The free end of an actuator's lead screw needs steadying inside the hollow rod that slides over it.

At the screw's tip is a steel sleeve, 14 mm outside and 4 mm long, between a 20 mm flange at the rear and a 17 mm washer in front. The guide goes on this sleeve. Sleeve and washer carry the end-stop load, and the guide must stay out of it. The rod is stainless, with a polished outside and a plain 22 mm bore. At assembly it is pushed over the tip from the front.

The screw turns at up to 180 rpm while the rod slides 200 mm without turning. The side load is only the screw's own weight, about 3 N at the tip. Grease is present; temperature −20 to +50 °C. Make it for 3,000 units a year, one in each.

With 3 N of side load and constant rubbing on stainless steel, the guide needs to slide well and leave the bore unmarked, not to be strong. Acetal does that, and a plain ring is quickly turned and parted off rod.

The outside is 21.6, which leaves 0.2 mm a side in the rod. From 20 to 50 °C acetal grows by about 0.07 mm on this diameter, so the ring stays free when hot.

The bore is 14.1 on the 14 mm sleeve. The length is 3.8 mm against the sleeve's 4, so the washer clamps the sleeve and the ring floats with 0.2 mm of end play, outside the stop's load path. The 17 mm washer still overlaps the ring and keeps it on.

A 1 mm chamfer on the front edge leads the rod over it at assembly.

The model, in CadQuery:

```python
"""Tip guide."""

import cadquery as cq

TIP_GUIDE = (14.1, 21.6, 3.8)

bore, outside, length = TIP_GUIDE

result = (
    cq.Workplane("XY")
    .circle(outside / 2)
    .extrude(length)
    .faces(">Z")
    .edges()
    .chamfer(1)
    .faces(">Z")
    .workplane(origin=(0, 0, length))
    .hole(bore)
)
```
